In each pole of a three-pole main breaker, a small magnet closes the main contact arm. Design the rod that carries the push from its plunger to the arm. Positions run along the rod's axis from the front face of the magnet's yoke, at rest.

- Steel plunger, 5 mm stroke: its pocket is 3.8 mm across and ends 23.6 mm behind the face. The pocket's floor has a dimple 2 mm across and 0.7 mm deep.
- Fixed steel core: 2.3 mm bore, from the face to 8 mm behind it.
- Return spring: 2.9 mm inside, 3.5 mm outside, 14 mm long at rest. It stands between core and rod and sends both rod and plunger back.
- Contact arm: live, with its edge (taken 1 mm off the axis) 10.1 mm ahead of the face when open, 11.4 mm at dead centre and 14.5 mm when closed. It resists with about 4 N.
- The rod must not touch the closed arm or weaken the magnet's pull.
- 300,000 a year.

The rod crosses the magnet's working gap. Steel there would lead flux past the gap and cost pull, so I mould it in PA6-GF30, which also keeps the live arm off the iron.

The shank is 2 mm across, with 0.15 mm of play all round in the core. A head 3.6 mm across and 1.6 mm thick lies on the pocket's floor. The return spring presses on its front, so one spring returns both pieces and nothing has to be fastened.

The tip stands 9 mm ahead of the yoke, 1.1 mm short of the open arm. After the 5 mm stroke it is at 14 mm: well past dead centre at 11.4, yet 0.5 mm short of the closed arm, whose own spring then sets the contact force. At 4 N the shank sees only 4 / 3.1 = 1.3 MPa.

The mould parts along the axis, so the round sections need no draft. The gate sits on the back of the head, where the plunger's dimple clears its mark.

The model, in build123d:

```python
"""Push rod."""

from collections import namedtuple
from build123d import *

DRAFT = 0.6
Magnet = namedtuple("Magnet", "x y long thick d sleeve core recess stroke seat end tip")
CLOSER = Magnet(x=50, y=54, long=26.5, thick=1.5, d=7, sleeve=9, core=8, recess=0, stroke=5, seat=22, end=27.3, tip=9)
POCKET_D = 3.8
ROD_HEAD = 1.6
PUSH_D = 2


def disc(centre, d):
    return Face(Wire.make_circle(d / 2, Plane((*centre, 0))))


def pad(shapes, start, end, slope=DRAFT, mode=Mode.ADD, plane=Plane.XY, true_at=None):
    """Extrudes flat shapes from one height to another; they narrow on the way by the draft."""
    way, solids = plane.z_dir * (1 if end > start else -1), []
    neutral = Plane(plane.offset(start if true_at is None else true_at).origin, z_dir=way)
    for flat in shapes if isinstance(shapes, list) else [shapes]:
        solid = Solid.extrude(plane.offset(start) * flat, way * abs(end - start))
        solids.append(solid.draft([f for f in solid.faces() if abs(f.normal_at().dot(way)) < 0.5], neutral, slope) if slope else solid)
    add(solids, mode=mode)


def make_round(*steps):
    """A round piece along z: each step (diameter, from, to) is added, or bored if its diameter is negative."""
    with BuildPart() as piece:
        for d, start, end in steps:
            pad(disc((0, 0), abs(d)), start, end, 0, Mode.ADD if d > 0 else Mode.SUBTRACT)
    return piece.part


magnet = CLOSER

result = make_round((POCKET_D - 0.2, -magnet.seat - ROD_HEAD, -magnet.seat), (PUSH_D, -magnet.seat, magnet.tip))
```
